Three steel planet gears turn on pins fixed in a carrier, and this part lies loose behind them to keep them from sliding off. The planets' centres are 7.5 mm from the axis; their bores are 3.05 mm and their faces are flat. From the flat metal face that backs the part to the carrier there is 6.8 mm, of which the planets take 6 mm and need 0.3 mm of end play, while the pins end 1 mm from the backing face. In one of the gearbox's two stages that face has a 14 mm hole in the middle, chamfered 0.3 mm, and two 6 mm screw recesses centred 11.5 mm from the axis; the screw heads lie below the face. It must pass inside ring teeth of 23.2 mm tip diameter and let a sun gear of 7.3 mm tip diameter turn through it. There is grease and hardly any axial force; 2,000 a year.

The room left after planets and end play is 6.8 - 6 - 0.3 = 0.5 mm, so the part is a flat ring cut from 0.5 mm sheet. Acetal slides well on greased steel. A laser cuts it without a tool.

The outside is 22.8 mm, 0.2 mm a side inside the ring teeth, which keep it centred. The 8.5 mm bore clears the sun by 0.6 mm a side.

Between these edges the ring covers 4.25 to 11.4 mm from the axis. A planet's bore spans about 6.0 to 9.0 mm, so the ring lies behind the face all round it. Over the 14 mm hole the ring's inner 3 mm or so has no backing, but 1 N on the edge of a strip 5 mm wide bends it only about 0.06 mm, and there is hardly any force. The pins end 0.5 mm short of the ring and never rub on it.

CAD program (CadQuery, mm):

```python
"""Thrust ring."""

import cadquery as cq

THRUST_D, THRUST_BORE, THRUST_T = 22.8, 8.5, 0.5

result = (
    cq.Workplane("XY")
    .circle(THRUST_D / 2)
    .circle(THRUST_BORE / 2)
    .extrude(THRUST_T)
)
```
